This rail closes the short end of the apron under a folding bed table, and it also stops the two legs there when they swing open. Datum: the middle of its outer face, at half height.

The apron is 354 mm wide outside. At each corner the rail meets, at a right angle, a long bamboo rail 48 mm high and 12 mm thick, whose end will be cut to suit your joint. The tabletop is glued to the upper edge. It has 6 mm holes, 9 mm deep, at 128 mm either side of the middle and 6 mm in from the outer face, for dowels 25 mm long.

The legs are 32 mm wide and 12 mm thick, with edges rounded to 3 mm. They pivot at half height, 36 mm in from the outer face, and are centred 158 mm either side of the middle. Open, they lean outward 23.5 degrees from vertical. Each can press on the rail near its lower edge with 700 N.

Bedrooms and damp tents; 40,000 a year.

The legs try to push this rail off the apron, so the corners and the stopping edge decide its shape.

I use laminated bamboo, 48 x 12 mm, to match the long rails. The lower inner edge is bevelled 3.9 mm wide by 8.9 mm high, at the leg's own angle. The leg's 6 mm flat then bears along 9.7 mm: 700 N / 58 mm² = 12 MPa, to be tested for dents.

The ends are mitred, which gives about 690 mm² of glue face. Each has three 5 mm dowel holes square to the mitre, 12 mm apart and 8 mm deep, leaving 2 mm of wood at the outer face. For the top, two 6 mm holes go 18 mm down from the upper edge: 17 mm of dowel and 1 mm for glue.

The bar is planed with its bevel, mitred on the saw, eased to 2 mm on the router along its outer lower edge and corners, and drilled in a jig. Lacquer covers all but the glue faces.

The model, in CadQuery:

```python
"""End rail."""

import math
import cadquery as cq

EASE_R = 2  # outer lower edge and corners
APRON_W = 354
RAIL_H = 48
RAIL_T = 12
MITRE_DOWEL_D = 5
MITRE_DOWELS, MITRE_DOWEL_PITCH = 3, 12
MITRE_DOWEL_INSET = 9.5  # from the outer faces
MITRE_HOLE_DEPTH = 8
DOWEL_D = 6
DOWEL_L = 25
DOWEL_IN_TOP = 8
DOWEL_ROOM = 1  # for glue, at each end
DOWEL_PITCH = 256
SPLAY = 23.5  # past the vertical
PIVOT_INSET = 36  # from the apron's end, at half the rail's height
LEG_W = 32
SIN, COS = math.sin(math.radians(SPLAY)), math.cos(math.radians(SPLAY))
STOP_W = (LEG_W / 2 + RAIL_H / 2 * SIN) / COS - (PIVOT_INSET - RAIL_T)  # the bevel on which the open leg bears
STOP_H = STOP_W * COS / SIN
RAIL_HOLE_DEPTH = DOWEL_L - DOWEL_IN_TOP + DOWEL_ROOM
DOWEL_AT = [-DOWEL_PITCH / 2, DOWEL_PITCH / 2]
RAIL_SECTION = [(RAIL_H / 2, 0), (RAIL_H / 2, RAIL_T), (STOP_H - RAIL_H / 2, RAIL_T), (-RAIL_H / 2, RAIL_T - STOP_W), (-RAIL_H / 2, 0)]


def mitres(length):
    """The two mitre faces of a rail, each with its origin at the middle dowel."""
    return [
        cq.Plane(origin=(end * (length / 2 - MITRE_DOWEL_INSET), 0, MITRE_DOWEL_INSET), xDir=(0, 1, 0), normal=(end, 0, 1))
        for end in (-1, 1)
    ]


def mitred_rail(length):
    """Outer face on z = 0, upper edge toward +y. The bevel stops the legs."""
    between_mitres = (
        cq.Workplane("XZ")
        .polyline([(-length / 2, 0), (length / 2, 0), (0, length / 2)])
        .close()
        .extrude(RAIL_H, both=True)
    )
    rail = (
        cq.Workplane("YZ")
        .polyline(RAIL_SECTION)  # bevel
        .close()
        .extrude(length / 2, both=True)
        .edges("<Z")
        .edges("not >Y")
        .fillet(EASE_R)
        .intersect(between_mitres)
    )
    for mitre in mitres(length):
        rail = (
            rail.copyWorkplane(cq.Workplane(mitre))
            .rarray(MITRE_DOWEL_PITCH, 1, MITRE_DOWELS, 1)
            .hole(MITRE_DOWEL_D, MITRE_HOLE_DEPTH)
        )
    return rail


result = (
    mitred_rail(APRON_W)
    .copyWorkplane(cq.Workplane("ZX", origin=(0, RAIL_H / 2, RAIL_T / 2)))  # upper edge
    .pushPoints([(0, x) for x in DOWEL_AT])
    .hole(DOWEL_D, RAIL_HOLE_DEPTH)
)
```
